400 a year, one per robot. The part closes the outer end of a bearing sleeve in the robot's wrist, holds two small ball bearings in place and keeps their grease from a toothed belt just outside.

Zero is the sleeve's end face, outward positive. The sleeve is 54 mm across, with a 30 H7 mouth 1.5 mm deep. At the bottom of that mouth lies a shim, 22 mm inside and 23.9 mm outside, on the outer ring of the last bearing. Four M4 cap screws on a 39 mm circle run through your part and the sleeve into the housing; their heads are 7 mm across and 4 mm high. A 12 mm shaft passes through at up to 1,300 rpm, and a lip seal 12 × 22 × 5 is to run on it. The belt pulley's hub, 24 mm across, begins at 7 mm and its teeth at 8 mm. Bevel gears push the shaft outward with about 80 N.

Room is the difficulty: seal, flange and screw heads must fit in 7 to 8 mm. Steel C45 allows thin sections, and turning lets spigot and seal seat be cut in one chucking, so the seal runs true to the shaft.

The spigot is 29.98 mm across and 1.5 mm long. It fills the sleeve's mouth and presses on the shim, which passes the 80 N from the bearing to the four screws.

The flange is 52 mm across and only 2.5 mm thick, so the screw heads end at 6.5 mm, 1.5 mm before the pulley's teeth. Inside them a 28 mm nose rises to 6 mm, 1 mm short of the hub. Its 22 mm bore takes the lip seal, most of it sunk within the flange and spigot, with 3 mm of wall round it. A 1.5 mm lip with a 14 mm hole backs the seal and clears the shaft by 1 mm. The part is blackened.

CAD program (build123d, mm):

```python
"""Bearing retainer. It lies along x, which points outward; the sleeve's end face, the brief's zero, is at x = 91."""

import math
from typing import NamedTuple
from build123d import *

CENTRE = [(0, 0)]
CUT = Mode.SUBTRACT
WAYS = {"X": Vector(1, 0, 0), "Y": Vector(0, 1, 0), "Z": Vector(0, 0, 1)}
PITCH = {3: 0.5, 4: 0.7, 5: 0.8, 6: 1.0, 8: 1.25, 10: 1.5, 12: 1.75, 14: 2.0}


class Bore(NamedTuple):
    """Round holes, cut from one side, from level top to level floor. Spots are the two other coordinates, in the order x, y, z."""
    side: str
    d: float
    top: float
    floor: float
    spots: list = CENTRE
    kind: str = "mill"  # mill, fit (H7), drill, spot (flat-bottomed drill), ream, tap, or lead (only the chamfer, on a seat that is bored from its other end)
    lead: float = 0  # chamfer at the mouth
    slope: float = 45  # of the chamfer, from the axis
    swing: float = 0  # the holes are turned so far about the x axis


class Slot(NamedTuple):
    """An end mill's width from spot a to spot b."""
    side: str
    d: float
    top: float
    floor: float
    a: tuple
    b: tuple


class Arc(NamedTuple):
    """An end mill's width along a circle of radius r about a spot, anticlockwise from angle a to angle b."""
    side: str
    d: float
    top: float
    floor: float
    at: tuple
    r: float
    a: float
    b: float


class Flat(NamedTuple):
    """A face that is cut back from level top to level floor within bounds (u0, u1, v0, v1)."""
    side: str
    top: float
    floor: float
    bounds: tuple
    pad: bool = False  # it stands between walls


class Turning(NamedTuple):
    """A stepped round piece. Each step is (diameter, level at which it ends), counted up from start."""
    axis: str
    start: float
    outside: list
    inside: list = ()
    chamfer: float = 0.5


class Gear(NamedTuple):
    module: float
    teeth: int
    start: float
    end: float
    shift: float = 0
    backlash: float = 0.06

    @property
    def tip(self):
        return self.module * (self.teeth + 2 + 2 * self.shift)


def point(axis, level, u=0, v=0):
    return Vector({"X": (level, u, v), "Y": (u, level, v), "Z": (u, v, level)}[axis[-1]])


def sign(side):
    return -1 if side[0] == "-" else 1


def way(side):
    return WAYS[side[-1]] * sign(side)


def polar(r, angle, at=(0, 0)):
    return at[0] + r * math.cos(math.radians(angle)), at[1] + r * math.sin(math.radians(angle))


def ring(pcd, count, start=0, at=(0, 0)):
    return [polar(pcd / 2, start + 360 * k / count, at) for k in range(count)]


def rectangle(u0, u1, v0, v1, r=0):
    return [(u0, v0, r), (u1, v0, r), (u1, v1, r), (u0, v1, r)]


def contour(points, radii):
    """A closed wire through the points, each corner rounded by its radius, or chamfered if that is negative."""
    corners = []
    for k, (p, r) in enumerate(zip(points, radii)):
        back, on = (points[k - 1] - p).normalized(), (points[(k + 1) % len(points)] - p).normalized()
        half = math.radians(back.get_angle(on)) / 2
        run = r / math.tan(half) if r > 0 else -r
        corners.append((p + back * run, p + (back + on).normalized() * (r / math.sin(half) - r) if r > 0 else None, p + on * run))
    edges = []
    for (start, middle, end), (following, _, _) in zip(corners, corners[1:] + corners[:1]):
        if middle is not None:
            edges.append(Edge.make_three_point_arc(start, middle, end))
        elif start != end:
            edges.append(Edge.make_line(start, end))
        if (following - end).length > 1e-6:
            edges.append(Edge.make_line(end, following))
    return Wire(edges)


def outline(axis, level, corners):
    """A sketch square to the axis, from corners (u, v) or (u, v, radius)."""
    return Face(contour([point(axis, level, *c[:2]) for c in corners], [c[2] if len(c) > 2 else 0 for c in corners]))


def wrap(axis, level, circles, inset=0):
    """A sketch drawn taut round circles (u, v, radius), anticlockwise; a negative radius is a hollow bend."""
    circles = [(u, v, r - inset) for u, v, r in circles]
    normals = [math.degrees(math.atan2(b[1] - a[1], b[0] - a[0]) - math.acos((a[2] - b[2]) / math.dist(a[:2], b[:2])))
               for a, b in zip(circles, circles[1:] + circles[:1])]

    def on(circle, angle):
        return point(axis, level, *polar(circle[2], angle, circle))

    edges = []
    for k, c in enumerate(circles):
        start, end = normals[k - 1], normals[k]
        sweep = (end - start) % 360 if c[2] > 0 else -((start - end) % 360)
        edges.append(Edge.make_three_point_arc(on(c, start), on(c, start + sweep / 2), on(c, end)))
        edges.append(Edge.make_line(on(c, end), on(circles[(k + 1) % len(circles)], end)))
    return Face(Wire(edges))


SUPPORT_AT = 77
RING_GEAR, J6_PINION = Gear(1, 84, -69, -57, -0.4, 0.01), Gear(1, 12, -70, -55, 0.4, 0.01)
PINION_X = RING_GEAR.module * (RING_GEAR.teeth + J6_PINION.teeth) / 2
SHIM = 0.5
CROSS_BEARING = (12, 24, 6)
CROSS_SEAL = (12, 22, 5)
TRUNNION_SPOTS = ring(39, 4, 45)
CROSS_BEARINGS = (73, 83)
TRUNNION_SEAT = Bore("+X", 30, SUPPORT_AT, PINION_X + 6, kind="fit", lead=1, slope=30)
CROSS_STACK = (CROSS_BEARINGS[0] - SHIM, CROSS_BEARINGS[1] + CROSS_BEARING[2] + SHIM)  # both bearings and their shims
TRUNNION_END = 91
SPIGOT_D = TRUNNION_SEAT.d - 0.02
RETAINER = Turning("X", CROSS_STACK[1], [(SPIGOT_D, TRUNNION_END), (52, TRUNNION_END + 2.5), (28, 97)], [(CROSS_SEAL[1], 95.5), (14, 97)], 0.3)
RETAINER_HOLES = Bore("+X", 4.5, RETAINER.outside[1][1], TRUNNION_END - 1, TRUNNION_SPOTS, "drill")


def half_section(axis, profile):
    return Face(contour([point(axis, c[1], c[0] / 2) for c in profile], [c[2] if len(c) > 2 else 0 for c in profile]))


def turn(axis, profile, at=(0, 0), mode=Mode.ADD):
    """Revolves a profile of (diameter, level) or (diameter, level, radius) about the axis."""
    revolve(half_section(axis, profile).moved(Pos(point(axis, 0, *at))), Axis(point(axis, 0, *at), WAYS[axis[-1]]), mode=mode)


def stepped_line(t, steps, outward):
    """The (diameter, level) corners of one side of a turning, its outer corners chamfered."""
    line, level = [], t.start
    for k, (d, end) in enumerate(steps):
        for at, neighbour, inward in ((level, k - 1, 1), (end, k + 1, -1)):
            drop = (d - steps[neighbour][0]) * outward / 2 if 0 <= neighbour < len(steps) else math.inf
            c = min(t.chamfer, drop / 2) if drop > 0.3 else 0
            line += [(d - 2 * c * outward, at), (d, at + c * inward)][::inward] if c else [(d, at)]
        level = end
    return line


def lathe(t):
    inside = stepped_line(t, t.inside, -1) if t.inside else [(0, t.start), (0, t.outside[-1][1])]
    turn(t.axis, stepped_line(t, t.outside, 1) + inside[::-1])


def tap_drill(d):
    return round(d - PITCH[d] + 0.001, 1)


def drilled_to(b):
    """The level to which the drill runs at full diameter."""
    return b.floor - sign(b.side) * {"tap": 2.5 * PITCH.get(b.d, 0), "ream": 1.5}.get(b.kind, 0)


def drill_size(b):
    return tap_drill(b.d) if b.kind == "tap" else round(b.d - 0.2, 2) if b.kind == "ream" else b.d


def hole_profile(b):
    s = sign(b.side)
    profile = [(0, b.top), (b.d + 2 * b.lead, b.top), *([(b.d, b.top - s * b.lead / math.tan(math.radians(b.slope)))] if b.lead else []), (b.d, b.floor)]
    if b.kind in ("tap", "ream"):
        profile += [(drill_size(b), b.floor), (drill_size(b), drilled_to(b))]
    tip = 0.182 * drill_size(b) if b.kind in ("tap", "ream", "drill") else 0
    return profile + [(0, drilled_to(b) - s * tip)]


def cutters(f):
    """What a feature takes away."""
    if isinstance(f, Flat):
        return [Solid.extrude(outline(f.side, f.floor, rectangle(*f.bounds)), way(f.side) * (abs(f.top - f.floor) + 1))]
    if isinstance(f, Slot):
        return [Solid.extrude(wrap(f.side, f.floor, [(*f.a, f.d / 2), (*f.b, f.d / 2)]), way(f.side) * (abs(f.top - f.floor) + 1))]
    if isinstance(f, Arc):
        ends = [polar(f.r, a, f.at) for a in (f.a, f.b)]
        rims = [[polar(f.r + s * f.d / 2, a, f.at) for a in (f.a, (f.a + f.b) / 2, f.b)] for s in (1, -1)]
        caps = [(rims[0][k], polar(f.d / 2, a, end), rims[1][k]) for k, a, end in zip((0, 2), (f.a - 90, f.b + 90), ends)]
        edges = [Edge.make_three_point_arc(*[point(f.side, f.floor, *s) for s in spots]) for spots in rims + caps]
        return [Solid.extrude(Face(Wire(edges)), way(f.side) * (abs(f.top - f.floor) + 1))]
    tool = Solid.revolve(half_section(f.side, hole_profile(f)), 360, Axis((0, 0, 0), WAYS[f.side[-1]]))
    return [tool.moved(Rot(f.swing, 0, 0) * Pos(point(f.side, 0, *s))) for s in f.spots]


def machine(*features):
    """Cuts faces and holes."""
    if features:
        add([tool for f in features for tool in cutters(f)], mode=CUT)


def piece(*steps):
    """A piece that is turned, then drilled."""
    with BuildPart() as p:
        lathe(steps[0])
        machine(*steps[1:])
    return p.part


def at(side, level, u=0, v=0, spin=0):
    """A place on a face, with z pointing out to that side."""
    across = WAYS["Y"] if side[-1] == "X" else WAYS["X"]
    return Location(Plane(point(side, level, u, v), across, way(side))) * Rot(0, 0, spin)


def on(frame, side, level, spots, part):
    return [frame * at(side, level, *s) * part for s in spots]


result = piece(RETAINER, RETAINER_HOLES)
```
